We need the cloth hood over the last joint of the thumb on a powered glove, 20,000 a year. Zero is the middle of the seam behind it, where the neighbouring panel laps over yours by 6 mm. The thumb's end joint lies 1 mm ahead of zero and bends by 70°. The fingertip ends 28.9 mm ahead and wants 4.5 mm more to the outside of the hood.

The section is 24 mm wide and 13 mm high above the side seam. A pocket for the pad of the thumb is lapped over your lower edge by 6 mm, all the way round the tip. On top sit a small seat at zero and a larger one, 9 mm wide, from 15.6 to 31.9 mm. The larger one is tacked at 17.9 and 24.9 mm, and its rear tack pulls up with 20 N. The cloth must stretch by 38% lengthwise.

A thumb tip is round in plan and in section, and a flat blank would pucker there. So the panel is heat-shaped over a pad, as foam laminate allows, and then trimmed.

The cloth is a 1.5 mm foam-laminated knit with 60% stretch along the thumb, against the 38% asked. It is firm across, which steadies the tacked seat.

The hood runs from 3 mm behind zero, half the rear lap, to 33.4 mm ahead. That is the fingertip plus its 4.5 mm. The end is a half circle 24 mm across, and the upper edges are rounded to 8.5 mm. Inside, 21 mm of width and 11.5 mm of height are left for the thumb.

This rounding leaves the front of the larger seat without support: the top is level only to 24.9 mm, and lies 3.7 mm below the seat's front edge. The seat then bears 7 mm ahead of its rear tack instead of 14 mm, and the tack's pull grows from 20 N to 20 x 14 / 7 = 40 N. So a patch of woven tape, 12 mm across, 6 mm along and 0.5 mm thick, lies inside under the rear tack and is caught in its stitches, to spread that pull. Nothing else holds it, so that the knit stretches on over it. Under the patch, 11.5 - 0.5 = 11 mm of height are left for the thumb.

A 6 mm skirt below the seam line runs along both sides and round the tip. It is the allowance that the pocket is sewn to.

The model, in CadQuery:

```python
"""Thumb tip back."""

import cadquery as cq

STEP = 17.4  # from clip to clip
CLOTH = 1.5
SEAM = 6  # every seam is lapped by this allowance
THUMB_STALL = (24, 13, 10, 8.5, 16)  # 73 round inside
REAR_TACK, TACK_PATCH = 17.9, (6, 12, 0.5)  # the larger seat's rear tack; the woven tape inside under it: length, width and thickness

width, depth, _, radius, tip = THUMB_STALL
start, end = -SEAM / 2, STEP + tip  # along the bellows


def pad(inset=0.0):
    """The solid shape of a stall's panel, carried on past its seam on z = 0 by a skirt. Inset by the cloth, it is the room for the finger."""
    return (
        cq.Workplane("XY", origin=((start - width + end) / 2, 0, -SEAM))
        .slot2D(end - start + width - 2 * inset, width - 2 * inset)
        .extrude(SEAM + depth - inset)
        .faces(">Z")
        .edges()
        .fillet(radius - inset)
    )


# The patch is held by the tack's stitches alone; here it starts in the middle of the cloth, so that the two are one solid
patch = (
    cq.Workplane("XY", origin=(REAR_TACK, 0, 0))
    .box(*TACK_PATCH[:2], depth, centered=(True, True, False))
    .intersect(pad(CLOTH / 2))
    .cut(pad(CLOTH + TACK_PATCH[2]))
)

# A back has one panel for each joint, lapped under a clip; this one serves the thumb alone
panel = (
    cq.Workplane("XY", origin=(start, 0, -SEAM - 1))
    .box(end - start + 1, 2 * width, SEAM + depth + 2, centered=(False, True, False))
    .intersect(pad().cut(pad(CLOTH)))
)

result = panel.union(patch)
```
